Needed: 1600 a year, two for each robot, one on either edge of the upper arm, to end the elbow's swing. A lug on the elbow housing comes round at up to 93 mm from the elbow axis, beside the arm's face, and presses with 7.2 kN on an 8 mm buffer, 18 by 14 mm, whose middle is 84.5 mm from the axis and 11 mm out from that face. The seat on the arm's edge is flat, 77.5 mm from the arm's centre line, and runs 34 mm or more back from the face between shoulders 20.1 mm apart, with M8 threads 9 and 25 mm back; the housing's drum, 75 mm in radius, turns just beneath the overhang.

The lug passes beside the arm, not over it, so the stop has to reach out sideways: a bar 54 mm long, with 34 mm on its seat and 20 mm overhanging to carry the buffer.

The weakest section is at the first screw, 20 mm from the force. Head and hole leave a section modulus of about 700 mm³ there, so the stress stays below 7200×20/700 = 206 MPa, which steel C45 bears. The 20 mm width fits between the shoulders, which take the thrust.

Its underside lies on the 77.5 mm seat, so it clears the drum by more than 2 mm. The 14 mm height backs the full buffer. Both screws sit over the seat, their heads sunk 8.5 mm. It is milled from flat bar, tumbled and blackened. Holes and ends are the same for both edges, so one piece serves twice.

CAD program (OpenSCAD, mm):

```openscad
// Elbow stop. The origin is the middle of its underside, which lies on the arm's seat; the arm's face is at x = -7, and the overhang runs from there to -x.

$fn = 96;

CLEAR = 9;      // M8
CAP_HEAD = 13;  // M8, ISO 4762
STOP_SCREWS = 16;
ELBOW_STOP = [54, 20, 14];
ELBOW_STOP_OVERHANG = 20;
ELBOW_STOP_SCREWS_Z = 17;
ELBOW_STOP_Z = ELBOW_STOP[0] / 2 - ELBOW_STOP_OVERHANG;
HEAD_DEPTH = 8.5;
eps = 0.5;

// A hole for a cap screw, from the top of a block of this height.
module counterbored(height, depth) {
    // screw heads
    translate([0, 0, height - depth])
        cylinder(d = CAP_HEAD + 1, h = depth + eps);
    // screws
    translate([0, 0, -eps])
        cylinder(d = CLEAR, h = height + 2 * eps);
}

difference() {
    translate([-ELBOW_STOP[0] / 2, -ELBOW_STOP[1] / 2, 0])
        cube(ELBOW_STOP);
    for (x = [-STOP_SCREWS / 2, STOP_SCREWS / 2])
        translate([ELBOW_STOP_SCREWS_Z - ELBOW_STOP_Z + x, 0, 0])
            counterbored(ELBOW_STOP[2], HEAD_DEPTH);
}
```
